- The lever by which a latch holds a circuit breaker closed against its springs.
- Datum: the shaft's axis, breaker closed. The breaker opens by a turn of 29.9 degrees, which swings the lever's tip to the right.
- Shaft end: straight spline 6 x 26 x 30, teeth 6 wide and full over 13 mm, with one tooth pointing level to the right.
- A latch roller's stud, 11.96 in diameter, is pressed in 70 mm straight below the axis. The shaft's torque is 241 N m, so the roller carries 3440 N sideways.
- A switch link's stud, 5.03 in diameter, is pressed in 45 below the axis.
- Fully open, the tip must push an upright interlock edge, 44.5 to the right of the axis, by at least 3 mm at 61 below it.
- Sheltered cabinet; 600 a year.

All 241 N m pass through this lever's spline, and that sets its thickness. A 15.88 mm plate covers all 13 mm of the shaft's full teeth. Six flanks about 2 mm high at a 14 mm mean radius then carry 17,200 N on 156 mm2, which is 110 MPa. C45 takes that unhardened.

The shape is flat, so I cut it by laser, broach the spline, ream the two stud seats and zinc-plate it. The arm lies midway between two spline teeth, which makes it hang straight down on the given shaft.

The hub has a 25 mm radius and the arm tapers to 14 mm round the roller's stud. Bending where the arm leaves the hub is only about 32 MPa. The tip's radius has a second job. When open, its centre is 34.8 mm to the right, so it pushes the interlock's edge by 4.3 mm.

The seats are 11.93 and 5 mm, each 0.03 under its stud.

The part in FreeCAD (millimetres):

```python
"""Latch crank."""

import math
import FreeCAD as App
import Part
from FreeCAD import Vector


def polar(radius, angle):
    return Vector(radius * math.cos(math.radians(angle)), radius * math.sin(math.radians(angle)), 0)


PLATE_16 = 15.88
END_SPLINE = (6, 26, 30, 6)
HUB_R = 25
CRANK_END_R = 14
CRANK_T = PLATE_16
PIN_D = 12
TRIP_ARM = 70
ROLLER_SEAT = 11.93
AUX_ARM = 45
AUX_SEAT = 5


def arm(hub, length, end, angle=0):
    """A lever that tapers from the radius of its hub to that of its end."""
    side = math.degrees(math.acos((hub - end) / length))
    tip = polar(length, angle)
    heel = [polar(hub, angle + side), polar(-hub, angle), polar(hub, angle - side)]
    nose = [tip + polar(end, angle - side), tip + polar(end, angle), tip + polar(end, angle + side)]
    return Part.Face(Part.Wire([
        Part.Arc(*heel).toShape(),
        Part.LineSegment(heel[2], nose[0]).toShape(),
        Part.Arc(*nose).toShape(),
        Part.LineSegment(nose[2], heel[0]).toShape(),
    ]))


def spline(size, turn=0, grip=0):
    """Straight spline to ISO 14. A hub that is pressed on is smaller by its grip."""
    teeth, minor, major, width = size
    inner = (minor - grip) / 2
    outer = (major - grip) / 2
    root = math.degrees(math.asin((width - grip) / 2 / inner))
    crest = math.degrees(math.asin((width - grip) / 2 / outer))
    pitch = 360 / teeth
    edges = []
    for i in range(teeth):
        a = turn + i * pitch
        edges += [
            Part.LineSegment(polar(inner, a - root), polar(outer, a - crest)).toShape(),
            Part.Arc(polar(outer, a - crest), polar(outer, a), polar(outer, a + crest)).toShape(),
            Part.LineSegment(polar(outer, a + crest), polar(inner, a + root)).toShape(),
            Part.Arc(polar(inner, a + root), polar(inner, a + pitch / 2), polar(inner, a + pitch - root)).toShape(),
        ]
    return Part.Face(Part.Wire(edges))


def crank(holes, angle, size=END_SPLINE, thickness=CRANK_T, hub=HUB_R, end=CRANK_END_R, pin=PIN_D, grip=0):
    """A flat crank with pin holes along x, its spline cut so that it stands at angle on its shaft."""
    up = Vector(0, 0, thickness)
    lever = arm(hub, max(holes), end).extrude(up)
    lever = lever.cut(spline(size, -angle, grip).extrude(up))
    for r in holes:
        lever = lever.cut(Part.makeCylinder(pin / 2, thickness, Vector(r, 0, 0)))
    return lever


lever = crank([TRIP_ARM], -90, pin=ROLLER_SEAT)
lever = lever.cut(Part.makeCylinder(AUX_SEAT / 2, CRANK_T, Vector(AUX_ARM, 0, 0)))

result = lever
Part.show(result)
```
